- A plastic drum is held on an 8 mm axle by an M8 nut that clamps with about 5 kN. This part takes that force past the plastic, which would creep.
- It lies in the drum's hub, bored 12.2 mm and 132 mm long, between two M8 washers (8.4 × 16 mm).
- A 2 mm cross pin, pressed through the axle, drives the drum. Its centre is 4 mm from the hub's inner end. The pin passes through this part and must carry none of the clamp force.
- Wet salt sand gets near it. The axle, the washers and the pin are stainless steel.
- Four are needed a year.

Turned from 6061-T6, with a cross hole drilled in a jig. Bare aluminium corrodes where it touches stainless steel in salt water: it can seize on the axle, and its end faces can waste away under the washers. The bore, the cross hole and both ends are therefore coated with waterproof grease at assembly. Whenever the drum comes off, the outer end and the cross hole are greased again; the pin still holds the sleeve on the axle, and must be pressed out before the bore and the inner end can be.

The length is the hub's, 132 mm: the washers then bear on metal while they still keep the drum in place along the axle. The outside is 12 mm, a slip fit in the hub, and the 8.2 mm bore passes the axle. Chamfers of 0.4 mm in the bore lead the axle in.

The tube has 60 mm² of section, so 5 kN gives 83 MPa. The chamfered end faces are the weakest, with 38 mm² and 130 MPa, about half the yield.

The cross hole is 3 mm for a 2 mm pin. That leaves 0.5 mm all round, so small errors in length or hole position cannot trap the pin when the nut is tightened. The pin drives the drum directly, and the sleeve only goes along.

The model, in FreeCAD:

```python
"""Drum sleeve. Runs through the drum's hub from washer to washer, so that the axle's nuts clamp metal only.

Bore, cross hole and both ends get waterproof grease at assembly, since bare aluminium corrodes against the stainless steel.
"""

import FreeCAD as App
import Part
from FreeCAD import Vector

DRUM_L = 160
DISH_DEPTH = 28
RING_D = 12
RING_BORE = 8.2
RING_CHAMFER = 0.3
TUBE_LEAD_IN = 0.4
PIN_SUNK = 4
PIN_CLEAR = 3
Y = Vector(0, 1, 0)


def circles(shape, radius):
    return [e for e in shape.Edges if isinstance(e.Curve, Part.Circle) and abs(e.Curve.Radius - radius) < 1e-6]


def spacer(length, lead_in=0):
    sleeve = Part.makeCylinder(RING_D / 2, length)
    sleeve = sleeve.makeChamfer(RING_CHAMFER, circles(sleeve, RING_D / 2))
    sleeve = sleeve.cut(Part.makeCylinder(RING_BORE / 2, length))
    if lead_in:
        sleeve = sleeve.makeChamfer(lead_in, circles(sleeve, RING_BORE / 2))
    return sleeve


sleeve = spacer(DRUM_L - DISH_DEPTH, TUBE_LEAD_IN)
pin_hole = Part.makeCylinder(PIN_CLEAR / 2, 2 * RING_D, Vector(0, -RING_D, PIN_SUNK), Y)

result = sleeve.cut(pin_hole)
Part.show(result)
```
